This horizontal member of a saw's carriage rides on top of the bridge and carries about 260 kg, hung mostly in front. Sizes in mm run from the bridge's front face (y), the carriage's middle (x) and the deck's underside.

- Two rail blocks under it at x ±60, y 40, each with M8 threads on a 40 square, 10 deep.
- An upright plate at y −55, square to it.
- Two ribs standing at x ±113, back to y 125.
- A 115 round reducer rising through it at x 0, y 158. Its plate lies underneath, with M12 threads at x ±80, y 86 and 186. It must shift 2.5 each way to set the mesh, and pushes with up to 8600 N.
- An M12 × 1 switch at y 82.
- An oil distributor on M6 screws at x ±77, y −5, whose 4 mm lines go down to blocks, front guides and pinion.

Wet surroundings; 60 a year.

Everything here is set by flatness and squareness, so the deck is one 250 × 270 × 20 mm plate of S235, laser-cut and then ground on both faces and on its front edge. The ground edge sets the upright plate square. It takes four M10 screws and two 10 mm dowels. The deck is painted against the wet, with its ground seats and threads masked.

The reducer's opening is 122 mm wide, so a 115 mm body has 3.5 mm each way, 1 mm more than the shift needs. It is open to the rear, because the drive is wider below the deck than the opening and must slide in from behind. The M12 bolts pass through 17 mm holes, which leave 2.5 mm each way. Forward, the rail blocks set the limit: they are 60 mm wide and reach back to y 70, so a drive plate with its front edge at y 72 stops after 2 mm, 0.5 mm short. The plate's designer is therefore asked to cut that edge back by 1 mm, to y 73. This gives 3 mm of room, and leaves 7 mm of steel in front of the M12 threads at y 86. The deck itself stays the same.

Screws into the rail blocks are sunk 9 mm. That leaves 11 mm under the head, and an M8 × 20 screw then engages 9 of the 10 mm of thread. Each rib's foot is screwed to two M10 threads in the deck. Oil lines pass through 7 mm holes, with one of 17.5 mm above the rail for the lines to both blocks.

CAD program (build123d, mm):

```python
"""Carriage deck. Its front edge is ground square to its faces."""

import itertools
from collections import namedtuple
from build123d import *

X, Y, Z = Vector(1, 0, 0), Vector(0, 1, 0), Vector(0, 0, 1)
Guide = namedtuple("Guide", "w h pitch screw sink block_w block_l height holes tap_depth")


def both(size, middle=0):
    return middle - size, middle + size


def row(count, pitch, middle=0):
    return tuple(middle + (k - (count - 1) / 2) * pitch for k in range(count))


def grid(*axes):
    return list(itertools.product(*(a if isinstance(a, tuple) else (a,) for a in axes)))


PITCH = {3: 0.5, 4: 0.7, 5: 0.8, 6: 1, 8: 1.25, 10: 1.5, 12: 1.75, 16: 2, 24: 3}
CLEAR = {3: 3.4, 4: 4.5, 5: 5.5, 6: 6.6, 8: 9, 10: 11, 12: 13.5, 16: 17.5}
COUNTERBORE = {5: 10, 6: 11, 8: 14, 10: 18}
PLATE = 20
PAD = 10
DOWEL = 10
DOWEL_SEAT = 12
RAIL_30 = Guide(28, 26, 80, 8, 12, 60, 97, 45, 40, 10)
MODULE = 2
TEETH = 30
PINION_R = MODULE * TEETH / 2
REDUCER_GAP = 122
MOTOR_PLATE_BOLTS = grid(both(80), (-72, 28))
MESH_HOLE = 17  # round an M12 bolt it leaves 2.5 each way to set the mesh
SENSOR = 12
TOP_RAIL_Y = 40
X_RACK_Y = 128
X_SENSOR_Y = 82
CARRIAGE_W = 250
X_BLOCKS = both(60)
CARRIAGE_BACK = -PAD - RAIL_30.height
DECK_REAR = 215
BRACE_X = both(113)
TOE_SCREWS = (85, 110)
DECK_SCREWS, DECK_DOWELS = both(33) + BRACE_X, both(78)
DECK_DOWEL_HOLES = grid(DECK_DOWELS, CARRIAGE_BACK, PLATE / 2)
OIL_WAY = 7
OIL_CHUTE = 17.5
OUTLET_PITCH = 14
DECK_OUTLETS = row(10, OUTLET_PITCH)
DECK_OIL_Y = -5
FRONT_OIL_X = both(21)
Z_OIL_X = both(63)
DECK_OIL_WAY_Y = -42
DECK_PINION_OIL = 100
DOWN = (Align.CENTER, Align.CENTER, Align.MAX)


def on(origin, normal=Z, across=None):
    """A place whose z is the normal and whose x lies across."""
    return Plane(Vector(origin), x_dir=(Y if abs(normal.X) > 0.5 else X) if across is None else across, z_dir=normal).location


def at_z(points, z):
    return [(x, y, z) for x, y in points]


def shifted(points, dx, dy):
    return [(x + dx, y + dy) for x, y in points]


def holes(points, d, depth, normal=Z):
    with Locations(*[on(p, normal) for p in points]):
        Cylinder(d / 2, depth, align=DOWN, mode=Mode.SUBTRACT)


def blind_threads(points, d, depth, normal=Z):
    holes(points, d, depth, normal)
    holes(points, round(d - PITCH[d], 1), depth + 3 * PITCH[d], normal)


def counterbores(points, screw, depth, normal=Z, sink=None):
    holes(points, CLEAR[screw], depth, normal)
    holes(points, COUNTERBORE[screw], sink or screw + 1, normal)


def block(xs, ys, zs, mode=Mode.ADD):
    with Locations((xs[0], ys[0], zs[0])):
        Box(xs[1] - xs[0], ys[1] - ys[0], zs[1] - zs[0], align=Align.MIN, mode=mode)


def outline(corners, radius=0, plane=Plane.XY):
    turn = sum(a[0] * b[1] - a[1] * b[0] for a, b in zip(corners, corners[1:] + corners[:1]))
    with BuildSketch(plane) as sketch:
        Polygon(*(corners if turn > 0 else corners[::-1]), align=None)
        if radius:
            fillet(sketch.vertices(), radius)
    return sketch.sketch


def oblong(xs, ys, radius=0, plane=Plane.XY):
    return outline([(xs[0], ys[0]), (xs[1], ys[0]), (xs[1], ys[1]), (xs[0], ys[1])], radius, plane)


def block_screws(guide, xs, ys):
    return [(x + dx, y + dy) for x, y in grid(xs, ys) for dx, dy in grid(both(guide.holes / 2), both(guide.holes / 2))]


def distributor_screws(outlets, y=0):
    return grid(both(outlets[-1] + OUTLET_PITCH), y)


pinion_y = X_RACK_Y + PINION_R
with BuildPart() as deck:
    extrude(oblong(both(CARRIAGE_W / 2), (CARRIAGE_BACK, DECK_REAR)), PLATE)
    holes([(0, pinion_y, PLATE)], REDUCER_GAP, PLATE)
    block(both(REDUCER_GAP / 2), (pinion_y, DECK_REAR), (0, PLATE), Mode.SUBTRACT)
    holes(at_z(shifted(MOTOR_PLATE_BOLTS, 0, pinion_y), PLATE), MESH_HOLE, PLATE)
    counterbores(at_z(block_screws(RAIL_30, X_BLOCKS, TOP_RAIL_Y), PLATE), RAIL_30.screw, PLATE)
    holes([(0, X_SENSOR_Y, PLATE)], SENSOR, PLATE)
    blind_threads(grid(DECK_SCREWS, CARRIAGE_BACK, PLATE / 2), 10, 24, -Y)
    holes(DECK_DOWEL_HOLES, DOWEL, DOWEL_SEAT, -Y)
    holes(grid(BRACE_X, TOE_SCREWS, PLATE), 10, PLATE)
    holes(at_z(distributor_screws(DECK_OUTLETS, DECK_OIL_Y), PLATE), 6, PLATE)
    holes(grid(FRONT_OIL_X + Z_OIL_X, DECK_OIL_WAY_Y, PLATE) + [(DECK_PINION_OIL, pinion_y, PLATE)], OIL_WAY, PLATE)
    holes([(0, TOP_RAIL_Y, PLATE)], OIL_CHUTE, PLATE)

result = deck.part
```
